A robot's forearm turns on a gearbox that runs in oil, and its cables pass through the middle of the output gear. Design the tube that keeps them apart.

Measure along the axis from the gear's front face:
- 0 to 13: the gear's bore, 50 mm. The tube turns with the gear and must be oil-tight here.
- From 13 on: the oil room. The gear's screw heads leave 62 mm clear round the axis.
- 50 to 58: a lip seal for a 50 mm shaft, fixed in the gearbox cover.
- 58 to 101: a 54 mm hole through the cover to the open air.

The cable bundle is about 18 mm thick and twists as the joint turns ±300° at up to 170°/s. No load comes on the tube apart from seal drag. We build 1,200 robots a year, with one tube in each.

One end must grip the gear, and further out a seal lip must run on the tube. Both want a hard, round surface, so I turn it from tempered 42CrMo4 tube and grind the seat and the seal track.

The seat is 50.06 mm over 13 mm. Pressed into the 50 mm bore, it holds the tube and keeps the oil in without a ring. A collar 56 mm across and 4 mm thick stops it against the gear and stays inside the 62 mm that the screw heads leave.

From there the outside is 50 mm to the end, at 104 mm. That is 3 mm beyond the cover, so the cables leave past its edge, and the cover's hole clears the tube by 2 mm all round.

The bore is 43 mm: a wall of 3.5 mm, and ample room for an 18 mm bundle to twist. Its ends are chamfered 1 mm for the cables, and the outer end also outside, for the seal's lip. There 1 mm is too little: it leaves 48 mm, and a lip for a 50 mm shaft wants 46.5 mm or less to slide on unhurt. So this outside chamfer is 1.8 mm deep and 5 mm long, which leaves 46.4 mm and a rim 0.7 mm wide.

CAD program (build123d, mm):

```python
"""Arm liner, along Z. The gear's front face, from which the brief measures, lies on z = 137."""

import math
from build123d import *

SHRINK = 0.06  # on a ground seat that carries torque or keeps oil in


def polar(r, angle, centre=(0, 0)):
    return (centre[0] + r * math.cos(math.radians(angle)), centre[1] + r * math.sin(math.radians(angle)))


def spot(axis, u, v, w):
    """The point at w along an axis; (u, v) are (y, z) across X, (x, z) across Y and (x, y) across Z."""
    return Vector({"X": (w, u, v), "Y": (u, w, v), "Z": (u, v, w)}[axis])


def rounded_line(points, place):
    """Edges through points (a, b) or (a, b, corner radius); place(a, b) gives each its spot."""
    spots = [place(*p[:2]) for p in points]
    edges, last = [], spots[0]
    for before, here, after, point in zip(spots, spots[1:], spots[2:], points[1:]):
        if len(point) == 2 or not point[2]:
            edges.append(Edge.make_line(last, here))
            last = here
            continue
        a, b = (before - here).normalized(), (after - here).normalized()
        half = math.acos(a.dot(b)) / 2
        on, off = (here + way * point[2] / math.tan(half) for way in (a, b))
        edges += [Edge.make_line(last, on), Edge.make_three_point_arc(on, here + (a + b).normalized() * point[2] * (1 / math.sin(half) - 1), off)]
        last = off
    return [*edges, Edge.make_line(last, spots[-1])]


def revolved(profile, axis="Z", centre=(0, 0)):
    """The closed profile (radius, place along the axis, corner radius) turned about the axis; its first corner is sharp."""
    face = Face(Wire(rounded_line([*profile, profile[0]], lambda r, w: spot(axis, *polar(r, 0, centre), w))))
    return Solid.revolve(face, 360, Axis(spot(axis, *centre, 0), spot(axis, 0, 0, 1)))


def stepped(outside, inside=(), edge=0.5):
    """The profile of a turned piece from its steps (diameter, from, to), with every outer corner chamfered."""
    points = [(d / 2, z) for d, *span in outside for z in span]
    points += [(d / 2, z) for d, *span in inside or [(0, outside[0][1], outside[-1][2])] for z in span][::-1]
    profile = []
    for before, here, after in zip([points[-1], *points], points, [*points[1:], points[0]]):
        a, b = Vector(before) - Vector(here), Vector(after) - Vector(here)
        if edge and here[0] and b.cross(a).Z > 0 and min(a.length, b.length) > 1.5 * edge:
            profile += [(here[0] + way.X * edge / way.length, here[1] + way.Y * edge / way.length) for way in (a, b)]
        else:
            profile.append(here)
    return profile


HUB_END = 137
GEAR_WEB = 150
LINER_D = 50
ROLL_COVER_HUB = 238
LIP_LEAD = 1.8, 5  # depth and length of the outer end's outside chamfer, over which the seal's lip slides on
ARM_LINER = stepped([(LINER_D + SHRINK, HUB_END, GEAR_WEB), (LINER_D + 6, GEAR_WEB, GEAR_WEB + 4), (LINER_D, GEAR_WEB + 4, ROLL_COVER_HUB + 3)], [(43, HUB_END, ROLL_COVER_HUB + 3)], 1)

depth, length = LIP_LEAD
r, end = LINER_D / 2, ROLL_COVER_HUB + 3
# The tool runs on past both ends of the chamfer
lead_tool = [(r - 1.2 * depth, end + 0.2 * length), (r + 0.2 * depth, end - 1.2 * length), (r + 0.2 * depth, end + 0.2 * length)]

with BuildPart() as part:
    add(revolved(ARM_LINER))
    add(revolved(lead_tool), mode=Mode.SUBTRACT)

result = part.part
```
